An 18 g motor lies in an open cradle at the end of a toy gearbox, and this part keeps it from sliding out backward, also when the parcel is dropped. Take the motor's rear face as datum. A boss 10 mm in diameter and 2.2 mm long stands out of that face. The cradle's two outer flats are 17.4 mm apart and end 13.9 mm ahead of the datum. On each flat a hook 4.6 mm wide and 2 mm high faces forward; its bearing face lies 19.6 mm ahead of the datum, with a 1 mm gap under its lip. Wires are soldered to the motor 3 mm ahead of the datum, 7.5 mm to either side of the centre line, and must stay reachable. It is fitted by hand, once, indoors; 100,000 a year.

A stretchy part can take up the tolerances of motor and cradle and pull without a screw, so this is a U of TPU, moulded 0.8 mm thick to slip under the 1 mm hook gap.

Its arms measure 19.2 mm from the inner back face to the window edge that bears on the hook. The motor needs 19.6 mm, so the strap sits stretched by 0.4 mm, about 2%, and keeps pulling the motor forward.

The band is 8 mm wide at the back, which leaves the solder joints free, and widens to 10 mm at the tips to make room for windows of 4.5 x 5.2 mm. The motor's 10 mm boss is wider than the band, so the back grows into a ring 13.4 mm across round a 10.2 mm hole. Three shallow flutes mark the outside of each arm. The arms open by 0.6 degrees toward their tips for the mould.

The model, in CadQuery:

```python
"""Motor strap. The motor's rear face lies at x = -50.9 and its centre line on the x axis; +x is ahead, and the cradle's flats face up and down z."""

import math
import cadquery as cq

FINE_DRAFT = 0.6
LEFT, RIGHT = -1, 1
SIDES = (LEFT, RIGHT)
BOX_H = 22.4
BOX_FRONT = -25.8
CRADLE_END = -37
CRADLE_FLAT = 8.7
MOTOR_PLAY = 0.1
HOOK_X = -31.3
LEAD_IN = 0.3
CAN_L = 20
CAP_L = 5
TAIL_D = 10
MOTOR_X = BOX_FRONT - MOTOR_PLAY
STRAP_T, STRAP_W, STRAP_R, STRAP_TIP_X, STRAP_TIP_R, STRAP_EYE_D = 0.8, 8, 2.5, -28, 1, 13.4
STRAP_HEAD_X, STRAP_HEAD_W, STRAP_FLUTE, STRAP_FLUTE_PITCH = -39.5, 10, (2.6, 0.8, 0.2), 1.7
STRAP_WINDOW_L, STRAP_WINDOW_W, STRAP_STRETCH = 4.5, 5.2, 0.4  # the strap is drawn into the motor's cap by its stretch


def lean(height, draft):
    return height * math.tan(math.radians(draft))


STRAP_BACK = MOTOR_X - CAN_L - CAP_L + STRAP_STRETCH


def strap_profile(grow):
    """The strap's inner face (grow = 0) or a face that far outside it, seen across the motor."""
    half = lambda x: CRADLE_FLAT + grow + lean(x - CRADLE_END, FINE_DRAFT)
    back = STRAP_BACK - grow
    points = [(back, -half(back)), (STRAP_TIP_X, -half(STRAP_TIP_X)), (STRAP_TIP_X, half(STRAP_TIP_X)), (back, half(back))]
    return cq.Sketch().polygon(points + points[:1]).vertices("<X").fillet(STRAP_R + grow).reset()


outer, inner = strap_profile(STRAP_T), strap_profile(0)
neck_half, tip_half = STRAP_W / 2 + lean(STRAP_HEAD_X - STRAP_BACK, FINE_DRAFT), STRAP_HEAD_W / 2 + lean(STRAP_TIP_X - STRAP_HEAD_X, FINE_DRAFT)
edge = [(STRAP_BACK - STRAP_T, STRAP_W / 2), (STRAP_HEAD_X, neck_half), (STRAP_HEAD_X + STRAP_T, STRAP_HEAD_W / 2), (STRAP_TIP_X, tip_half)]
flute_l, flute_w, flute_depth = STRAP_FLUTE

plan = (
    cq.Workplane("XY")
    .polyline([(x, -y) for x, y in edge] + edge[::-1])
    .close()
    .extrude(BOX_H, both=True)
    .edges("|Z and >X")
    .fillet(STRAP_TIP_R)
)
window = (
    cq.Workplane("XY")
    .box(STRAP_WINDOW_L, STRAP_WINDOW_W, 2 * BOX_H)
    .edges("|Z")
    .fillet(LEAD_IN)
    .translate((HOOK_X - STRAP_WINDOW_L / 2, 0, 0))
)
strap = (
    cq.Workplane("XZ")
    .placeSketch(outer)
    .extrude(STRAP_W, both=True)
    .cut(cq.Workplane("XZ").placeSketch(inner).extrude(STRAP_W, both=True))
    .intersect(plan)
    .cut(window)
)

for side in SIDES:
    flutes = (
        cq.Workplane("XY", origin=(0, 0, side * (CRADLE_FLAT + STRAP_T - flute_depth)))
        .pushPoints([(HOOK_X - STRAP_WINDOW_L, k * STRAP_FLUTE_PITCH) for k in (-1, 0, 1)])
        .slot2D(2 * flute_l, flute_w)
        .extrude(side * STRAP_T)
    )
    strap = strap.cut(flutes)

eye_r, eye_z = STRAP_EYE_D / 2, CRADLE_FLAT - STRAP_R - LEAD_IN
eye_y = math.sqrt(eye_r**2 - eye_z**2)
eye = (
    cq.Workplane("YZ", origin=(STRAP_BACK, 0, 0))
    .moveTo(-eye_y, -eye_z)
    .lineTo(eye_y, -eye_z)
    .threePointArc((eye_r, 0), (eye_y, eye_z))
    .lineTo(-eye_y, eye_z)
    .threePointArc((-eye_r, 0), (-eye_y, -eye_z))
    .close()
    .extrude(-STRAP_T)
)
tail = cq.Workplane("YZ", origin=(STRAP_BACK, 0, 0)).circle(TAIL_D / 2 + MOTOR_PLAY).extrude(2 * STRAP_T, both=True)

result = strap.union(eye).cut(tail)
```
